In a hydraulic pump's pressure limiter, a hand-set screw loads a spring that holds a spool down. Design the piece between screw and spring. Heights are from a step in the vertical bore, which is 17 mm wide above it and 16 mm below.

- **Screw:** M10 x 1, flat end, pushing down on the axis. At the highest setting the spring's top is level with the step, and the piece must stop there. The lowest setting is 4.8 mm higher.
- **Ceiling:** a fixed plug ends at +7.2 mm.
- **Spring:** 15 mm outside, 9 mm inside, solid at about 21 mm, up to 640 N. Its lower end rests at -24.8 mm.
- **Spool's plate:** its 8.5 mm stem ends at -13.2 mm. It needs 1.6 mm of lift at the highest setting, then a stop.
- **Oil:** enters by a 4 mm hole at +4.7 mm and must drain down past the piece at every setting.

It goes in through an M18 x 1 thread, 16.9 mm inside. We need 400 a year.

The piece has to carry the spring, limit the setting and the spool's lift, and still let oil past. I turn it from free-cutting steel bar as a disc with a stem.

The disc is 16.8 mm across, so it passes the thread yet catches the step by 0.4 mm a side. At 2 mm thick it stays 0.4 mm below the plug at the lowest setting. Bending at the stem is 640 N x 1.75 mm / (π x 8.5 x 2²/6) = 63 MPa, so the steel needs no hardening.

The 8.5 mm stem centres the spring with 0.25 mm of play a side. It is 11.6 mm long: at the highest setting the plate's stem meets it after exactly 1.6 mm. The spring is then 23.2 mm long, about 2 mm short of solid.

A full disc would leave the oil a 0.1 mm gap, and none on the step. Two flats, milled 14 mm apart, leave 1 mm to the wall of the narrower bore even there.

The model, in FreeCAD:

```python
"""Spring seat. The oil drains past its two flats.

The origin is the middle of the disc's top, where the screw pushes, and z points up.
At the highest setting it lies 2 mm above the step in the bore.
ADJUSTER_Z and SPRING_PLATE_Z count from a point 46.8 mm below that step.
"""

import FreeCAD as App
import Part
from FreeCAD import Vector

SPOOL_STROKE = 1.6
ADJUSTER_Z = 50
SPRING_PLATE_Z = 20
SEAT_T = 2
SEAT_STEM_D = 8.5
SEAT_D = 16.8
SEAT_FLATS = 14
ADJUST_IN = 1.2
CUT_OFF_TOP = SPRING_PLATE_Z + SEAT_T
CUT_OFF_SPRING = dict(wire=3, outer=15, coils=5, free=29.9, fitted=ADJUSTER_Z - SEAT_T - CUT_OFF_TOP)  # it opens at 280 bar, 60 bar a turn
CUT_OFF_LIFT = SPOOL_STROKE + ADJUST_IN  # the spool has its whole stroke at the highest setting too
SEAT_STEM_L = (CUT_OFF_SPRING["fitted"] - CUT_OFF_LIFT) / 2  # the two stems keep the spring from going solid


def turned(points):
    """Returns a round piece from the (diameter, z) corners of its outside."""
    points = [(0, points[0][1])] + points + [(0, points[-1][1])]
    corners = [Vector(0, d / 2, z) for d, z in points]
    section = Part.Face(Part.makePolygon(corners + corners[:1]))
    return section.revolve(Vector(0, 0, 0), Vector(0, 0, 1), 360)


SPRING_SEAT = [(SEAT_D, 0), (SEAT_D, -SEAT_T), (SEAT_STEM_D, -SEAT_T), (SEAT_STEM_D, -SEAT_T - SEAT_STEM_L)]

seat = turned(SPRING_SEAT)
flats = Part.makeBox(2 * SEAT_D, SEAT_FLATS, 2 * SEAT_STEM_L, Vector(-SEAT_D, -SEAT_FLATS / 2, -2 * SEAT_STEM_L))
seat = seat.common(flats).removeSplitter()

result = seat
Part.show(result)
```
